Grippers bolt to this part, the last turning piece of a robot arm, which must offer an ISO 9409-1-80-6-M8 face: six M8 threads on an 80 mm circle, a 50 mm pilot bore and an 8 mm dowel hole. On its other side is a drive output 76 mm across, with the 17.5 mm collar of a wire tube standing 2 mm out of its middle, twelve M4 threads on a 60 mm circle and a 3.1 mm hole at 45° on it for a 3 mm dowel that must not be pressed into the drive; a rubber seal on the fixed housing runs against the part 62 to 63 mm from the axis, 3 mm behind the output's face. It carries 25 kg and up to 217 N m, a press-in socket with an 18 mm barrel, 10 mm long, a 22 mm collar that seats below the tool face, and a nose that ends 9.5 mm above the collar's seat sits on the axis, the whole may stand 30 mm tall, and 100 are needed a year.

The bores and steps share one axis, so I turn it from 6061-T6 bar, then drill, tap and ream it. It is 24 mm tall.

A 3 mm deep recess centres the part on the 76 mm output. The face outside it, out to 128 mm across, gives the seal its track. Above 12 mm the body steps in to 114 mm.

The M4 screws go in from the tool side and clamp 9 mm of metal, with their heads sunk in 7.6 mm counterbores so that the gripper lies flat. At 5 kN each, friction holds 12 x 5,000 x 0.15 x 0.030 = 270 N m, above the 217 N m peak.

The small dowel is pressed into this part, in a hole reamed to 2.98 mm, and slips into the drive, so no press force reaches the drive's bearings. The pilot bore is 6 mm deep; the socket's collar rests on its floor, with the barrel in an 18 mm bore. That bore runs on to the recess and clears the wire tube's collar. The socket's nose stands 3.5 mm above the tool face, so a gripper must be open in the middle.

CAD program (build123d, mm):

```python
"""Tool flange. z = 0 is the seal's track, the drive output's face meets z = 3, and the tool face is on top."""

import math
from types import SimpleNamespace as Sizes
from build123d import *

FLANGE_DROP = 150
SEAM = 2
PILOT = 3
HEAD_RIM_Z = 124
WRIST_TAIL = Sizes(pilot=2.5, input=6, stack=10, stack_l=18, coil=5, wall=35, end=44, screw=3, screw_l=50, hub_screw=3, hub_screw_l=30,
                   bearing=(25, 37, 7), spring=(27, 0.4, 1), shaft=24, flats=22, shaft_bore=16, brake_d=70, brake_l=14, brake_r=29, brake_screw=3, brake_screw_l=20,
                   ring_d=35, pole_pairs=32, chip_r=13.5, post_r=40, post_l=25, board_d=88, lead_d=6, lead=4, notch_r=29, plug_r=36, plug=(13, 10, 17), motor_plug=(17, 7, 17), motor_plug_r=32,
                   brake_plug_at=(24, 216), pin_hole=1.8, tube_bearing=(12, 18, 4), tube_seat=15, tube_collar=17.5, tube_bore=10, way=15, name="Wrist")
SMALL = Sizes(name="Size 25", flange_d=115, flange_t=9, pcd=102, screw=4, screw_l=16, pin=(3, 10), body_d=90, depth=27.5, out_z=21, out_d=76, out_pcd=60, bore=26,
              input_d=40, input_pcd=33, seat_t=11, floor=9, hole=42, stator_d=70, gap_d=51, rotor_bore=40, slots=18, poles=20, lead_r=29, tail=WRIST_TAIL, ratio=120, washer=0, brake=("Wrist", 1.5))
BOLTS = 12
PIN_ANGLE = 45
PIN_GRIP = 0.02
ISO_PCD, ISO_PILOT, ISO_PIN, ISO_PIN_DEPTH, TOOL_D = 80, 50, 8, 10, 128
LEAD_BORE = 18
CLEAR = {3: 3.4, 4: 4.5, 5: 5.5, 6: 6.6, 8: 9, 10: 11, 12: 13.5}
DOWN = (Align.CENTER, Align.CENTER, Align.MAX)


def polar(radius, angles):
    """Points on a circle, at the angles given, or so many evenly spaced."""
    angles = [360 * k / angles for k in range(angles)] if isinstance(angles, int) else angles
    return [(radius * math.cos(math.radians(a)), radius * math.sin(math.radians(a))) for a in angles]


def outline(corners, plane=Plane.XZ):
    """A closed sketch through (u, v) corners; a third number rounds the corner, or chamfers it if negative."""
    with BuildSketch() as sketch:
        with BuildLine():
            Polyline([c[:2] for c in corners], close=True)
        make_face()
        for u, v, size in (c for c in corners if len(c) == 3):
            corner = sketch.vertices().sort_by_distance((u, v, 0))[0]
            fillet(corner, size) if size > 0 else chamfer(corner, -size)
    return plane * sketch.sketch.face()


def bore(diameter, depth, points=((0, 0),), z=0):
    """Holes from height z downward."""
    with Locations([(x, y, z) for x, y in points]):
        Cylinder(diameter / 2, depth, align=DOWN, mode=Mode.SUBTRACT)


def floor_top(size):
    return PILOT + size.floor


height = FLANGE_DROP - HEAD_RIM_Z - SEAM
with BuildPart() as flange:
    revolve(outline([(SMALL.out_d / 2, 0, -0.5), (TOOL_D / 2, 0, -0.5), (TOOL_D / 2, 12, -1.5), (TOOL_D / 2 - 7, 12), (TOOL_D / 2 - 7, height, -1), (ISO_PILOT / 2, height, -0.5),
                     (ISO_PILOT / 2, height - 6), (LEAD_BORE / 2, height - 6), (LEAD_BORE / 2, PILOT), (SMALL.out_d / 2, PILOT)]))
    bore(CLEAR[4], height, polar(SMALL.out_pcd / 2, BOLTS), height)
    bore(7.6, height - floor_top(SMALL), polar(SMALL.out_pcd / 2, BOLTS), height)
    bore(SMALL.pin[0] - PIN_GRIP, height, polar(SMALL.out_pcd / 2, [PIN_ANGLE]), height)
    bore(8, 18, polar(ISO_PCD / 2, range(30, 360, 60)), height)
    bore(ISO_PIN, ISO_PIN_DEPTH, polar(ISO_PCD / 2, (0,)), height)

result = flange.part
```
